- Lets a propeller that has only a 10 mm centre bore be clamped to a lift motor.
- Datum: the motor's propeller face, z = 0.
- Motor: M5 threads, 10.1 mm deep, at 0°, 90°, 180° and 270° on a 30 mm circle. A 9.97 mm pilot stands 4 mm high in the middle.
- Propeller hub: up to 20 mm thick.
- Above the hub: a loose plate, 4 mm thick, whose 10.2 mm hole has two flats 8.7 mm apart, then an M10 lock nut 11.4 mm high.
- The nut is tightened to 5 kN. The plate must not turn on this part.
- Loads: 210 N of thrust away from the motor, 7 N m in either direction.
- Room: 75 mm above the datum.
- It flies, so weight matters. 1,000 a year.

A flange with a stud in one piece has no joint to work loose. Clamping puts 5,000/52 = 96 MPa in the thread's core, which 7075-T6 carries easily.

The seat is a full 42 mm across, since friction torque grows with radius. Twenty-four radial grooves, 0.5 mm deep, bite into the hub as well. The stud has two flats, 8.5 mm apart, that key the plate, so a slipping hub can't loosen the nut in either direction. The flats stay outside the thread's core. At 41 mm the stud takes hubs up to 24 mm with its thread through the nut's lock.

The flange is 21.5 mm high. Counterbores 5.5 mm deep sink the M5 x 25 heads below the seat and leave 9 mm of screw in the motor. Four 14 mm flutes between the screws save weight. They stop 4 mm under the seat, so they take none of it. A 10.03 mm bore centres it on the pilot.

CAD program (CadQuery, mm):

```python
"""Propeller adapter."""

import cadquery as cq

LEAD_IN = 0.5
EDGE = 0.3
PROP_OUTER_PCD = 30  # eight M5
PILOT_D = 10  # fits a propeller's 10 mm bore
PILOT_PLAY = 0.03
ADAPTER_D = 42
ADAPTER_H = 21.5
ADAPTER_GRIP = 16  # under the heads of the M5 x 25 screws
ADAPTER_BORE_DEEP = 12
ADAPTER_SCREWS = 4
ADAPTER_SCREW_HOLE = 5.5
ADAPTER_SCREW_SEAT = 9
FLUTE_PCD = 37  # four flutes lighten the flange
FLUTE_D = 14
FLUTE_H = 17.5  # they stop short of the propeller's seat
SERRATIONS = 24  # radial 90 degree grooves in the seat
SERRATION_DEEP = 0.5
SERRATION_FROM = 9.5
STUD_M = 10  # M10 x 1.5
STUD_L = 41  # the thread passes through the nut's lock on hubs up to 24 mm thick
STUD_AF = 8.5  # two flats key the plate, so that no torque reaches the nut in either way of turning
STUD_CHAMFER = 1.2


def serration():
    """A vee groove along the x axis, under z = 0, with a round inner end."""
    plane = cq.Workplane("YZ", origin=(SERRATION_FROM, 0, 0))
    vee = (
        plane.polyline([(0, -SERRATION_DEEP), (2 * SERRATION_DEEP, SERRATION_DEEP), (-2 * SERRATION_DEEP, SERRATION_DEEP)])
        .close()
        .extrude(ADAPTER_D / 2)
    )
    end = (
        cq.Workplane("YZ", origin=(SERRATION_FROM, 0, 0))
        .polyline([(0, -SERRATION_DEEP), (2 * SERRATION_DEEP, SERRATION_DEEP), (0, SERRATION_DEEP)])
        .close()
        .revolve(180, (0, 0, 0), (0, 1, 0))
    )
    return vee.union(end)


flange, stud, bore = ADAPTER_D / 2, STUD_M / 2, (PILOT_D + PILOT_PLAY) / 2
top = ADAPTER_H + STUD_L
seat = cq.Workplane("XY", origin=(0, 0, ADAPTER_H))
groove = serration().translate((0, 0, ADAPTER_H))

adapter = (
    cq.Workplane("XZ")
    .polyline([
        (bore + LEAD_IN, 0), (flange - LEAD_IN, 0), (flange, LEAD_IN),
        (flange, ADAPTER_H - EDGE), (flange - EDGE, ADAPTER_H), (stud, ADAPTER_H),
        (stud, top - STUD_CHAMFER), (stud - STUD_CHAMFER, top), (0, top),
        (0, ADAPTER_BORE_DEEP), (bore, ADAPTER_BORE_DEEP), (bore, LEAD_IN),
    ])
    .close()
    .revolve(360, (0, 0, 0), (0, 1, 0))
    # flats on the stud
    .copyWorkplane(seat)
    .pushPoints([(0, side * (STUD_AF + STUD_M) / 2) for side in (1, -1)])
    .rect(STUD_M, STUD_M)
    .cutBlind(STUD_L)
    # screw holes and flutes
    .copyWorkplane(seat)
    .polarArray(PROP_OUTER_PCD / 2, 0, 360, ADAPTER_SCREWS)
    .cboreHole(ADAPTER_SCREW_HOLE, ADAPTER_SCREW_SEAT, ADAPTER_H - ADAPTER_GRIP)
    .copyWorkplane(cq.Workplane("XY"))
    .polarArray(FLUTE_PCD / 2, 180 / ADAPTER_SCREWS, 360, ADAPTER_SCREWS)
    .circle(FLUTE_D / 2)
    .cutBlind(FLUTE_H)
)
# serrated seat
for k in range(SERRATIONS):
    adapter = adapter.cut(groove.rotate((0, 0, 0), (0, 0, 1), k * 360 / SERRATIONS))

result = adapter
```
